Design the hand-turned sleeve that locks a drone's folding arm open. Distances run outward from the hinge pivot. The fixed fork ends in a cone, 32 mm across at 9 mm and 30.5 at 20; the arm carries an M30x2 external thread from 22 to 40, then a 25 mm tube. Screwed home, the sleeve must hold the joint against 6 N m that tries to fold it; screwed back, it must clear the fork and slide on the tube. A sprung 3.5 mm ball in the fork, 12 mm out, reaches a radius of 16.3 mm and should keep the sleeve from backing off in vibration. It is used outdoors with gloves. Each aircraft has four, so 4,000 are made a year.

The folding moment has to pass from the arm's thread to the fork's cone. The cone's middle lies 14.5 mm from the pivot, so 6 N m presses on it with about 410 N, which glass-filled nylon can carry in a closed ring. At 4,000 a year the ribbed body is moulded. Cone and thread are bored afterwards in one setting, so they share an axis.

The sleeve is 40 mm long. Its seat matches the fork's cone, about 4° a side, and takes up play as it tightens. The thread runs for 15 mm. Eight turns move the sleeve 16 mm, which frees both thread and fork.

Outside are 14 ribs, 40 mm across, for gloved fingers. Under each rib a 4.1 mm flute is moulded into the seat, where the wall is thickest, and the ball clicks from one to the next. The outer end tapers to 30 mm and runs 0.2 to 0.3 mm clear of the tube.

The model, in FreeCAD:

```python
"""Lock sleeve."""

import math
import FreeCAD as App
import Part
from FreeCAD import Vector

DRAFT = 0.6
TUBE_D = 25
FORK_D = 32
FORK_END = 20
CONE_FROM, CONE_END_D, SLEEVE_FROM, SLEEVE_THREAD_FROM = 9, 30.5, 8, 24  # the sleeve runs on M30x2 and wedges on the fork's cone
COLLAR_D = 30
SLEEVE_D, SLEEVE_CORE, SLEEVE_END, SLEEVE_NOSE = 40, 36.8, 48, 30
SLEEVE_FLOOR, SLEEVE_RELIEF = 42, 3.15
FLUTE_D = 4
FLUTE_R = 14.3
FLUTE_END = 15.5
SLEEVE_RIBS, SLEEVE_RIB_W, SLEEVE_TAPER_FROM = 14, 4.2, 38


def sin(angle):
    return math.sin(math.radians(angle))


def cos(angle):
    return math.cos(math.radians(angle))


def tan(angle):
    return math.tan(math.radians(angle))


def polar(radius, angle):
    return radius * cos(angle), radius * sin(angle)


def rounded(width, height, corner, at):
    x, y = width / 2 - corner, height / 2 - corner
    arcs = []
    for k, (cx, cy) in enumerate([(x, y), (-x, y), (-x, -y), (x, -y)]):
        centre = at + Vector(cx, cy, 0)
        arcs.append([centre + Vector(*polar(corner, 90 * k + a), 0) for a in (0, 45, 90)])
    edges = []
    for k, arc in enumerate(arcs):
        edges.append(Part.Arc(*arc).toShape())
        edges.append(Part.LineSegment(arc[2], arcs[(k + 1) % 4][0]).toShape())
    return Part.Wire(edges)


def prism(width, height, corner, at, length, draft):
    """The rounded rectangle raised from its centre at, narrowing by draft."""
    inset = length * tan(draft)
    root = rounded(width, height, corner, at)
    end = rounded(width - 2 * inset, height - 2 * inset, corner - inset, at + Vector(0, 0, length))
    return Part.makeLoft([root, end], True, True)


def peg(at, d, length, draft):
    """A round pin or hole of diameter d at its root."""
    return Part.makeCone(d / 2, d / 2 - length * tan(draft), length, at)


def turned(outer):
    """The solid about z within a line of (radius, z)."""
    points = [Vector(r, 0, z) for r, z in [*outer, (0, outer[-1][1]), (0, outer[0][1]), outer[0]]]
    return Part.Face(Part.makePolygon(points)).revolve(Vector(0, 0, 0), Vector(0, 0, 1), 360)


def seat_radius(z):
    return FORK_D / 2 + 0.01 - (z - CONE_FROM) * (FORK_D - CONE_END_D) / 2 / (FORK_END - CONE_FROM)


SLEEVE_SEAT = [(seat_radius(SLEEVE_FROM) + 0.6, SLEEVE_FROM), (seat_radius(SLEEVE_FROM + 0.6), SLEEVE_FROM + 0.6),
               (seat_radius(FORK_END + 1), FORK_END + 1), (seat_radius(FORK_END + 1), SLEEVE_THREAD_FROM)]


def make_sleeve():
    """Seat, cone and thread are bored in one setting after moulding."""
    start = SLEEVE_FROM
    lean = (SLEEVE_TAPER_FROM - start) * tan(DRAFT)
    outer = [(SLEEVE_CORE / 2 + lean, start), (SLEEVE_CORE / 2, SLEEVE_TAPER_FROM), (SLEEVE_NOSE / 2, SLEEVE_END)]
    r = COLLAR_D / 2
    inner = [*SLEEVE_SEAT, (r, SLEEVE_THREAD_FROM), (r, SLEEVE_FLOOR - SLEEVE_RELIEF),
             (r + 0.2, SLEEVE_FLOOR - SLEEVE_RELIEF), (r + 0.2, SLEEVE_FLOOR),
             (TUBE_D / 2 + 0.2, SLEEVE_FLOOR), (TUBE_D / 2 + 0.3, SLEEVE_END)]

    rib = prism(8, SLEEVE_RIB_W, 1, Vector(SLEEVE_D / 2 - 4, 0, start), SLEEVE_END - start - 3, DRAFT)
    rib = rib.common(turned([(SLEEVE_D, start), (SLEEVE_D / 2, SLEEVE_TAPER_FROM - 1), (SLEEVE_NOSE / 2 - 0.5, SLEEVE_END - 2)]))
    ribs = [rib.rotated(Vector(0, 0, 0), Vector(0, 0, 1), 360 * k / SLEEVE_RIBS) for k in range(SLEEVE_RIBS)]
    flutes = [peg(Vector(*polar(FLUTE_R, 360 * k / SLEEVE_RIBS), start), FLUTE_D + 0.1, FLUTE_END - start, DRAFT)
              for k in range(SLEEVE_RIBS)]

    sleeve = turned(outer).multiFuse(ribs).removeSplitter()
    sleeve = sleeve.cut(turned(inner))
    return sleeve.cut(flutes).removeSplitter()


result = make_sleeve()
Part.show(result)
```
